The wheels of a model truck are each held by an M4 locknut, and the bare end of the axle thread needs a cover that people can take off with their fingers. Measured outward from the wheel's flat dish, which is 41 mm across, the nut (7 mm over its flats) stands 1.5 mm proud in a 12 mm hole, the M4 thread ends at 7 mm, and the rim's edge lies at 9.5 mm, beyond which nothing may project. It carries no load but meets stones, grit and water; 1,200 are needed a year.

The axle's own spare thread can hold the cover, so it becomes a round M4 nut, turned and tapped from 6061 bar and anodised.

It is 7.5 mm thick. That leaves the thread's end 0.5 mm below its face and stays 2 mm inside the rim's edge. A recess 10 mm wide and 2 mm deep clears the locknut, whose corners measure 8.1 mm, so the cap seats on the dish and not on the nut. About 5 mm of thread is left to hold it.

The outside is 18 mm, wide enough to cover the 12 mm hole and to grip. Six milled flutes, 1.3 mm deep, give the fingers hold. They stop 3 mm short of the dish, so the foot stays a full ring and closes the hole against grit. The outer edge has a 1 mm chamfer, since it is the one that meets stones.

CAD program (CadQuery, mm):

```python
"""Hub cap."""

import cadquery as cq

EDGE = 0.3  # lead-in chamfer
CAP_D = 18
CAP_T = 7.5
CAP_RECESS = 2
CAP_FLUTES = 4.5


def half_section(points):
    """The sketch of a turned piece, from (diameter, z) points."""
    return cq.Workplane("XZ").polyline([(d / 2, z) for d, z in points]).close()


def low_end(d, z, edge=EDGE):
    return [(d - 2 * edge, z), (d, z + edge)]


def high_end(d, z, edge=EDGE):
    return [(d, z - edge), (d - 2 * edge, z)]


cap = half_section(
    [(4, CAP_RECESS), (10, CAP_RECESS), (10, 0), *low_end(CAP_D, 0), *high_end(CAP_D, CAP_T, 1), (4, CAP_T)]
).revolve(360, (0, 0), (0, 1))

# finger flutes
flutes = (
    cq.Workplane("XY")
    .workplane(offset=CAP_T - CAP_FLUTES)
    .polarArray(CAP_D / 2 + 1.2, 0, 360, 6)
    .circle(2.5)
    .extrude(CAP_FLUTES)
)

result = cap.cut(flutes)
```
